In our plasma chamber a live RF electrode, a 2 mm aluminium plate, hangs under four ceramic pillars. An M4 screw goes up through the plate and each pillar into an earthed steel boss. The screw is therefore earthed too, and something must keep its head and shank off the plate. That is your part.

Measure from the plate's underside. The hole in the plate is 8 mm. From above, the pillar's collar already fills 0.9 mm of its depth. The screw head is 7 mm across and 4 mm high. Round each screw the plate is free of other holes over 24 mm. Part and head together may hang down at most 24 mm, to leave room for the load on the tray.

The pillars set the plate's height and carry off its heat. Your part only passes on the screw's clamping force. Allow for 200 °C, vacuum, and argon or oxygen plasma at 13.56 MHz, 300 W. Four go in each machine, 800 a year.

The part has to insulate at 200 °C in a plasma and stay firm under a screw. Alumina does all three, and here it is mostly squeezed, which suits a ceramic. The 7 mm head presses inside the 8 mm hole, so the body is also bent a little: 3 kN in the screw gives about 45 MPa of tension round the bore at the plate's end, and alumina bears some 300 MPa. It is pressed and fired to shape. It sets no height and carries no heat, so nothing is ground.

The body is 12 mm across and 8 mm long. It rests on 2 mm of plate all round the 8 mm hole. From the screw head to the plate the path over its outside is 2.5 + 8 = 10.5 mm. With the head it hangs down 12 mm, half of what is allowed.

A spigot of 7.4 mm enters the plate's hole and keeps the edge away from the screw. It has 0.3 mm of play all round, for the spread of fired sizes. It is 0.9 mm long: with the pillar's collar that makes 1.8 mm in a 2 mm plate, so the two never meet and the plate itself is clamped. The bore is 4.5 mm.

The model, in build123d:

```python
"""Insulator."""

from build123d import *

HANGING = (Align.CENTER, Align.CENTER, Align.MAX)
CLEAR = {2.5: 2.9, 3: 3.4, 4: 4.5, 5: 5.5, 6: 6.6}  # ISO 273
INSULATOR_D, INSULATOR_L, INSULATOR_HOLE = 12, 8, 8


def disc(d, z0, z1, mode=Mode.ADD):
    with Locations((0, 0, (z0 + z1) / 2)):
        Cylinder(d / 2, abs(z1 - z0), mode=mode)


def spots(place, points, z=0):
    return [place * Pos(x, y, z) for x, y in points]


def holes(place, points, d, depth):
    """Holes that go in against the z of place."""
    with Locations(*spots(place, points)):
        Cylinder(d / 2, depth, align=HANGING, mode=Mode.SUBTRACT)


def hole(place, d, depth):
    holes(place, [(0, 0)], d, depth)


def ceramic_spacer(d, length):
    """Its spigot keeps the electrode off the earthed screw. Drawn upside down: z = 0 is the plate's underside, and z points down to the screw's head."""
    disc(d, 0, length)
    disc(INSULATOR_HOLE - 0.6, -0.9, 0)
    hole(Pos(0, 0, length), CLEAR[4], 2 * length)


with BuildPart() as insulator:
    ceramic_spacer(INSULATOR_D, INSULATOR_L)

result = insulator.part
```
